Design the body of a hand-tightened bolt that locks accessories to a welding table from above, amid spatter. Positions run from its seat on the accessory into the table.

- Plates: two of 15 mm, 29.1 to 31 mm together. Bores are 28.00 to 28.15 mm, accessory slots 28 mm; both chamfered 1 mm on top, 2 mm behind.
- Screw, released: head face at -30, 18 mm land -14 to -11, M16 x 2 thread -7 to 13, then 13 mm stem and cone to 30.9. Its head meets this part after 8 mm.
- Balls: three of 12 mm, captive, centres at 33.1 and 7.6 to 11.6 mm off axis.
- Retaining pin: 4 x 12 mm, radial, at -16, tip 7 mm off axis.
- O-ring: 23.47 x 2.62 mm, stops spin in the table's bore.
- Load: 3750 N from the balls, away from the seat.
- Yearly need: 2400.

One turned piece of tempered 42CrMo4 guides the screw, cages the balls and seats on the accessory. The shank is 27.95 mm, which leaves 0.05 mm in the smallest bore. The collar is 40 mm across; its flat face overlaps a chamfered slot by 4 mm.

The ball holes are 12.2 mm, with mouths narrowed to 11.4 mm by staking once the balls are in. That lets the balls reach full spread but not fall out. The three webs between the holes total about 180 mm², so the pull there is 3750 / 180 = 21 N/mm². The steel is tempered because the balls press on narrow bands of the hole walls.

The O-ring groove is centred 22.5 mm below the seat, halfway through the table plate. Its 23.47 mm floor squeezes the ring 11 to 14%.

The M16 thread engages at least 13 mm of the screw's. An 18.5 mm chamber behind it clears the screw's land.

The model, in OpenSCAD:

```openscad
// Bolt body. Z = 0 is the outer end of the released screw's head; the seat is at Z = 50, and Z rises into the table.

$fn = 96;

BORE = 28;
PLATE = 15;
SHANK = BORE - 0.05;  // weld bolt 28
PIN = 4;
THREAD = 16;
LEAD = 2;
// the collar is knurled and drawn plain
GRIP_D = 40;
GRIP_H = 20;  // height of the screw's head
STROKE = 8;
SHOULDER = 50;
BOLT_H = 95;
BODY_LOW = GRIP_H + STROKE;
BALLS = 3;
BALL_HOLE = 12.2;
BALL_MOUTH = 11.4;
BALL_LIP = 13.5;
FIRST_BALL = 45;
BALL_Z = SHOULDER + 2 * PLATE + 3.1;  // the balls bear in the middle of their seat, and on its face from a grip of 29.1 to 31
LAND_LOW = 36;
CHAMBER_D = 18.5;
CHAMBER_TOP = 48;
TAPPED_TOP = 75;
// O-ring AS568-119, which grips the table's bore
RING_BORE = 23.47;
RING_CORD = 2.62;
RING_GROOVE = 3.3;
RING_Z = SHOULDER + 1.5 * PLATE;

r = SHANK / 2;
grip = GRIP_D / 2;
core = (THREAD - LEAD) / 2;
eps = 0.01;

module profile() {
    difference() {
        polygon([
            [CHAMBER_D / 2, BODY_LOW],
            [grip - 1, BODY_LOW],
            [grip, BODY_LOW + 1],
            [grip, SHOULDER - 1],
            [grip - 1, SHOULDER],
            [r, SHOULDER],
            [r, BOLT_H - 2],
            [r - 2, BOLT_H],
            [core, BOLT_H],
            [core, TAPPED_TOP],
            [THREAD / 2, TAPPED_TOP],
            [THREAD / 2, CHAMBER_TOP],
            [CHAMBER_D / 2, CHAMBER_TOP]
        ]);
        translate([RING_BORE / 2, RING_Z - RING_GROOVE / 2])
            square([RING_CORD, RING_GROOVE]);
    }
}

module ball_hole() {
    rotate([0, 90, 0]) {
        cylinder(d = BALL_HOLE, h = BALL_LIP);
        cylinder(d = BALL_MOUTH, h = grip);  // staked over the ball
    }
}

difference() {
    rotate_extrude() profile();

    for (i = [0 : BALLS - 1])
        translate([0, 0, BALL_Z])
            rotate([0, 0, FIRST_BALL + i * 360 / BALLS])
                ball_hole();

    translate([0, 0, LAND_LOW - PIN / 2])
        rotate([0, 90, 0])
            cylinder(d = PIN, h = grip + eps);
}
```
